The lid of a disk drive, about 1 kg, turns on a friction hinge at each rear corner. Design the arm that joins the lid to the left hinge.

Datum: the hinge axis, 0.5 outboard of where the shaft's flat begins; mm.

- Hinge shaft: 5 mm, with a flat 1.5 from its axis, facing rearward while the lid is shut. It passes on 0.9 N m of friction.
- Lid: two screw bosses facing down, 16.3 inboard, 36 and 78 ahead of the axis, ending 11.5 below it. Screws are 4.2 mm.
- Shut, the arm rests in a notch in the housing's rim. The notch's floor is 13.5 below the axis, from 21 to 92 ahead of it.
- Open, at 98°, the arm stops against the rear face of a cast lug, 16.3 ahead of the axis; the lug's top is 29.5 below it.
- Between housing and lid skirt there is 7 mm of width, from 4.3 inboard of the datum to 2.7 outboard; the lid's roof is 6.5 above the axis.
- Indoor use; 3,000 a year.

Only 7 mm of width is free, so the arm is an upright sheet web with a flange turned inward under the lid's bosses. I laser cut it from 2 mm steel, fold it once at a 2 mm radius and zinc plate it.

The hinge shaft settles the steel. Its 0.9 N m bears on half of a flat 4 mm wide and 2 mm thick, with a peak near 340 MPa. Soft deep-drawing sheet would bruise there and the lid would gain play; S355 just holds, if the hole is snug. A D-shaped hole 0.1 mm larger than the shaft is not: over the flat's half-width of 2 mm it lets the shaft turn 2.9° each way before it grips, or 20 mm at the lid's front edge, 404 mm ahead, and the shaft then presses on the flat's edge alone, which bruises even S355. So the hole is 5.02 mm, with its flat 1.51 mm from the axis. The laser cuts it 0.2 mm small, and it is broached to size after plating and its bare wall greased against rust. That leaves 0.6° each way, or 4 mm. The edge still bears first, and yields until the outer 0.8 mm of the flat carries the load: 355 MPa on 0.8 x 2 mm, 1.6 mm from the axis, is 0.9 N m. By then the play is about 1° each way, or 7 mm. I ask the designer of the right hinge's arm for the same 5.02 mm hole, so that both hinges grip together.

The flange is 58 mm long, with two 4.5 mm holes. Its underside lies 13.5 mm below the axis, so it meets the notch's floor and stops the shut lid.

Behind the axis the web runs on as a tail, 39 mm long, with its lower edge 11 mm below the axis. At 98° that corner has swung down and forward to the lug. The tail keeps 7 mm of height at its end.

The model, in OpenSCAD:

```openscad
// Left hinge arm, as it lies with the lid shut.
//
// The origin is the drive's: the brief's datum is at x = -216.3, y = 406, z = 253.5.
// Inboard is +x, ahead is -y, up is +z.

$fn = 96;
eps = 0.01;

PLATE = 2;
CLEAR_4 = 4.5;  // clearance hole
HINGE = [406, 253.5];
ARM_X = 216.3;
ARM_Z = [240, 259];
TAIL = 39;
ARM_Y = [320, 378];
ARM_EDGE = 194;
ARM_SCREWS = [[200, 328], [200, 370]];
HINGE_PIN = 5;
HINGE_FLAT = 1.5;
TAIL_DROP = 11;

low = HINGE[1] - TAIL_DROP;
top = ARM_Z[1];
outside = ARM_X + PLATE;
web = ARM_Z[0] + 2 * PLATE;
step = ARM_Y[1] + 2.5;
tail = HINGE[0] + TAIL;

function arc(centre, r, from, to, n = $fn / 4) =
    [for (i = [0:n]) let (a = from + (to - from) * i / n) centre + r * [cos(a), sin(a)]];

// A D-shaped solid, its flat toward +x
module d_shape(d, flat, height) {
    linear_extrude(height)
        intersection() {
            circle(d = d);
            translate([-d, -d]) square([d + flat, 2 * d]);
        }
}

module side() {
    translate([-outside, 0, 0])
        rotate([90, 0, 90])
            linear_extrude(PLATE)
                polygon([
                    [ARM_Y[0], web], [step, web], [step + 3, low], [tail, low],
                    [tail, low + 7], [HINGE[0] + 4, top], [ARM_Y[0], top]
                ]);
}

// Folded sheet, bent at inside radius PLATE
module folded() {
    edge = outside - ARM_EDGE;
    bend = [2 * PLATE, web];
    translate([-outside, ARM_Y[1], 0])
        rotate([90, 0, 0])
            linear_extrude(ARM_Y[1] - ARM_Y[0])
                polygon(concat(
                    [[edge, ARM_Z[0]]],
                    arc(bend, 2 * PLATE, 270, 180),
                    [[0, top], [PLATE, top]],
                    arc(bend, PLATE, 180, 270),
                    [[edge, ARM_Z[0] + PLATE]]
                ));
}

// Snug on the hinge shaft: broached to size after plating
module bore() {
    translate([-outside - eps, HINGE[0], HINGE[1]])
        rotate([90, 0, 90])
            d_shape(HINGE_PIN + 0.02, HINGE_FLAT + 0.01, PLATE + 2 * eps);
}

module screws() {
    for (p = ARM_SCREWS)
        translate([-p[0], p[1], ARM_Z[0] - eps])
            cylinder(d = CLEAR_4, h = web - ARM_Z[0] + eps);
}

module left_hinge_arm() {
    difference() {
        union() {
            side();
            folded();
        }
        bore();
        screws();
    }
}

left_hinge_arm();
```
